- Houses the removable battery of a survey boat, which is dropped by hand into a pocket in the deck.
- Datum: centre of the pocket, x starboard, y forward, z 0 at the deck.
- Pocket: 78 × 90 mm clear, corners 5.5 mm.
- Contents: a block of cells 72.2 × 84.8 × 159 mm, only 70.6 mm wide at its upright corners, weighing 15 N and hanging on the case when it is lifted.
- Connector: 36 × 12 mm at (0, −34), its face at z −184.5 and its inner flange resting at z −181.5.
- Lid: meets the case at z −9 and is glued 6 mm deep inside it. Its latch housing is 23 mm wide, at the port wall, y −1, and reaches down to z −22.
- A 20 mm stick-on vent, 0.3 mm thick, must release gas if a cell fails and must not rub on the pocket.
- Drips and wet hands. 120 a year.

The pocket and the cells leave little between them. At 77 × 89 mm outside the case has 0.5 mm of play all round; 2 mm side walls then leave 73 mm inside, 0.4 mm clear of the cells' ends. Fore and aft, 2 mm walls would leave 85 mm and the block only 0.1 mm a side, and sintering can take 0.3 mm off that length: the cells might not go in. So these two walls are 1.7 mm, which gives 85.6 mm and 0.4 mm a side there too, and leaves 1.1 mm under the vent and 1.2 mm at the upright corners. The lid's spigot is 84.7 mm long and can stay so: it has 0.45 mm a side fore and aft, or 0.3 mm if the case comes out short, and a thickened epoxy fills that. The lid is held flush with the case's outside while the glue sets.

I sinter it from nylon powder and seal it. A deep box with nearly straight walls would be hard to draw from a mould, and 120 a year would not pay for one. The 15 N of cells means nothing to such walls; they are set by handling.

The floor is 3 mm thick and its edge is bevelled by 2 mm all round, so the case finds the pocket by itself. An opening 0.3 mm larger than the connector lets it through. The port wall is cut down at the top for the latch housing.

The vent covers a 13 mm hole in the aft wall. It lies in a recess 0.6 mm deep, so it stays 0.3 mm below the surface.

CAD program (FreeCAD, mm):

```python
"""Battery case."""

import math

import FreeCAD as App
import Part
from FreeCAD import Vector

POCKET_VENT = (20, 13)
GRIP_Y = -1
CASE, CASE_R, CASE_INNER_R, CASE_TOP, CASE_DEPTH, CASE_WALL, CASE_BASE = (77, 89), 5, 1.5, -9, 184.5, 2, 3
LATCH_BOX = (23, -22)
CONTACT = (36, 12)
CONTACT_Y = -34
CASE_END_WALL = 1.7  # fore and aft, so that the cells go in even if the case is sintered short
CASE_FLOOR, CASE_INSIDE = CASE_BASE - CASE_DEPTH, [CASE[0] - 2 * CASE_WALL, CASE[1] - 2 * CASE_END_WALL]
AT_PACK_VENT = Vector(0, 0.6 - CASE[1] / 2, -38)


def rounded_rectangle(width, length, radius, z):
    x, y = width / 2, length / 2
    cx, cy = x - radius, y - radius
    d = radius * math.sqrt(0.5)
    edges = [
        Part.LineSegment(Vector(-cx, -y, z), Vector(cx, -y, z)),
        Part.Arc(Vector(cx, -y, z), Vector(cx + d, -cy - d, z), Vector(x, -cy, z)),
        Part.LineSegment(Vector(x, -cy, z), Vector(x, cy, z)),
        Part.Arc(Vector(x, cy, z), Vector(cx + d, cy + d, z), Vector(cx, y, z)),
        Part.LineSegment(Vector(cx, y, z), Vector(-cx, y, z)),
        Part.Arc(Vector(-cx, y, z), Vector(-cx - d, cy + d, z), Vector(-x, cy, z)),
        Part.LineSegment(Vector(-x, cy, z), Vector(-x, -cy, z)),
        Part.Arc(Vector(-x, -cy, z), Vector(-cx - d, -cy - d, z), Vector(-cx, -y, z)),
    ]
    return Part.Wire([edge.toShape() for edge in edges])


def case_outline(grow, z):
    return rounded_rectangle(CASE[0] + 2 * grow, CASE[1] + 2 * grow, CASE_R + grow, z)


def case_inside(z):
    return rounded_rectangle(*CASE_INSIDE, CASE_INNER_R, z)


case = Part.Face(case_outline(0, CASE_FLOOR)).extrude(Vector(0, 0, CASE_TOP - CASE_FLOOR))
taper = CASE_BASE * math.tan(math.radians(34))
base = Part.makeLoft(
    [case_outline(-taper, CASE_FLOOR - CASE_BASE), case_outline(0, CASE_FLOOR)], True, True
)  # finds the pocket
case = case.fuse(base).removeSplitter()
case = case.cut(Part.Face(case_inside(CASE_FLOOR)).extrude(Vector(0, 0, CASE_DEPTH)))

# for the lid's latch box
latch_width = LATCH_BOX[0] + 0.3
case = case.cut(Part.makeBox(
    3 * CASE_WALL, latch_width, 30,
    Vector(-CASE[0] / 2 - 1.5 * CASE_WALL, GRIP_Y - latch_width / 2, LATCH_BOX[1] - 0.1),
))

contact_width, contact_length = CONTACT[0] + 0.3, CONTACT[1] + 0.3
case = case.cut(Part.makeBox(
    contact_width, contact_length, 10,
    Vector(-contact_width / 2, CONTACT_Y - contact_length / 2, CASE_FLOOR - 5),
))

# the membrane breathes, and lifts off if a cell vents
case = case.cut(Part.makeCylinder(POCKET_VENT[0] / 2 + 0.5, 2, AT_PACK_VENT, Vector(0, -1, 0)))
case = case.cut(Part.makeCylinder(POCKET_VENT[1] / 2, 6, AT_PACK_VENT + Vector(0, 3, 0), Vector(0, -1, 0)))

result = case
Part.show(result)
```
